- Flat cover on one side of the hood over a motor's belt pulley.
- Datum: the driven pulley's axis; x toward the motor's shaft.
- The hood's band, to which it is welded, has this outside line: from x = 100, y = ±81, two flanks lean in by 21° to an arc of 46.5 mm radius round x = 181.
- The motor's shaft passes through the cover. With its key it sweeps a 31 mm circle, and its centre moves from x = 167 to 187 as the belts are tightened. A separate cap of 60 mm outside diameter and 2 mm wall covers its end.
- The guard next to it has an open slot, 68 mm wide, from x = 100 back to a fixed housing of 64 mm diameter on the datum axis. This must be closed too.
- The hood comes off for belt changes. 300 a year.

Two openings have to be covered, and one flat plate can do both. Its main part follows the outside of the hood's band. From there a tongue 66 mm wide runs back into the guard's slot, with 1 mm of play on each side. The tongue ends in a hollow of 34 mm radius, 2 mm clear of the housing. It comes away with the hood, so the slot is free again when the guard must slide off.

The shaft's hole is centred at x = 177, the middle of its travel. The swept circle needs a radius of 15.5 + 10 = 25.5 mm. The hole has 28, which leaves 2.5 mm at either end and matches the inside of the cap.

It is 1.5 mm 304, cut flat by laser, and stitch-welded to band and cap.

The model, in CadQuery:

```python
"""Hood plate. Its tongue closes the slot in the guard's back."""

from math import cos, radians, sin
import cadquery as cq

SHEET = 1.5
CENTRES = 171
MOTOR_DROP, MOTOR_RISE = 4, 16                  # the motor's travel under the hood, for short belts and for stretched ones
BRACKET_X = 100
GUARD_SLOT = 68
HOOD_X = 181
HOOD_R = 45
HOOD_LEAN = 21
HOOD_Y = (HOOD_R + (HOOD_X - BRACKET_X) * sin(radians(HOOD_LEAN))) / cos(radians(HOOD_LEAN))
SHAFT_CAP_D = 60
SHAFT_CAP_WALL = 2
SHAFT_CAP_X = CENTRES + (MOTOR_RISE - MOTOR_DROP) / 2


def hood_line(radius):
    """Knee, tangent point and crown of the hood's outline, from the bracket up over the small pulley."""
    lean = radians(HOOD_LEAN)
    return (BRACKET_X, HOOD_Y + (radius - HOOD_R) / cos(lean)), (HOOD_X + radius * sin(lean), radius * cos(lean)), (HOOD_X + radius, 0)


knee, tangent, crown = hood_line(HOOD_R + SHEET)
tongue = GUARD_SLOT / 2 - 1
plate = (
    cq.Workplane("XY")
    .moveTo(tongue / 2, tongue)
    .lineTo(BRACKET_X, tongue)
    .lineTo(*knee)
    .lineTo(*tangent)
    .threePointArc(crown, (tangent[0], -tangent[1]))
    .lineTo(knee[0], -knee[1])
    .lineTo(BRACKET_X, -tongue)
    .lineTo(tongue / 2, -tongue)
    .close()
    .extrude(SHEET)
    .cut(cq.Workplane("XY").circle(GUARD_SLOT / 2).extrude(SHEET))
    .cut(cq.Workplane("XY").center(SHAFT_CAP_X, 0).circle(SHAFT_CAP_D / 2 - SHAFT_CAP_WALL).extrude(SHEET))
)

result = plate
```
